Design the runner on which one side of a 32 kg underwater vehicle stands and slides, on concrete or a tank's floor. It fits under a rail 20 mm wide and 685 mm long, with a 6 mm slot for M5 nuts along its underside. Three screw heads, 11.8 mm across, project from that face at 30, 350 and 655 mm from the rail's front end, and should stay reachable. Other parts of the vehicle hang up to 25 mm below the rail and must clear a flat floor. The runner should add almost no weight in water and survive the sea. Four are needed a year.

HDPE slides well, does not corrode, and is slightly lighter than water, so a worn or replaced runner hardly alters the trim.

A height of 30 mm keeps the hanging parts 5 mm off the floor. The strip is as wide as the rail, 20 mm, and 700 mm long at the top. Both ends are sawn back at 30 degrees from upright, so that it rides over edges in either direction.

Three M5 screws go up into slot nuts. Their heads sit in 11 mm pockets, 23 mm deep from the sole, above a 7 mm web. That keeps the heads about 20 mm off the floor, so the hanging parts, at 5 mm, set the limit of wear. Three plain 13 mm holes run right through at the rail's own screws: they clear the heads and let a key reach them.

Half the vehicle is only 160 N, which the long sole spreads widely. A saw, a router and a drill do all the work.

CAD program (CadQuery, mm):

```python
"""Skid. Its three screws lie in counterbores; three plain holes clear the heads of the rail's own screws.
z runs up from the sole, y aft; the rail's front end is at y = -340."""

import math
import cadquery as cq

BAR = 20
BODY_L = 700
BOW, STERN = -340, 345
SKID_W, SKID_T, SKID_RAKE, SKID_SCREWS = 20, 30, 30, (-270, -40, 220)  # high enough to keep the parts that hang below the rail off the ground
BOW_Y, STERN_Y = BOW + BAR / 2, STERN - BAR / 2
ARCH_Y, MID_POST_Y, STERN_POST_Y = BOW_Y + BAR, 10, STERN_Y - BAR
CLEAR = {3: 3.4, 4: 4.5, 5: 5.5, 6: 6.6}

POST_YS = (ARCH_Y, MID_POST_Y, STERN_POST_Y)
SKID_POCKET_D, SKID_WEB = 11, 7
SKID_HOLE_D = 13
SKID_UNDERCUT = SKID_T * math.tan(math.radians(SKID_RAKE))

end = BODY_L / 2
top = cq.Workplane("XY", origin=(0, 0, SKID_T))
sole = cq.Workplane(cq.Plane(origin=(0, 0, 0), xDir=(-1, 0, 0), normal=(0, 0, -1)))

result = (
    cq.Workplane("YZ")
    .polyline([(SKID_UNDERCUT - end, 0), (end - SKID_UNDERCUT, 0), (end, SKID_T), (-end, SKID_T)])
    .close()
    .extrude(SKID_W / 2, both=True)
    .copyWorkplane(top)
    .pushPoints([(0, y) for y in POST_YS])
    .hole(SKID_HOLE_D)
    .copyWorkplane(sole)
    .pushPoints([(0, y) for y in SKID_SCREWS])
    .cboreHole(CLEAR[5], SKID_POCKET_D, SKID_T - SKID_WEB)
)
```
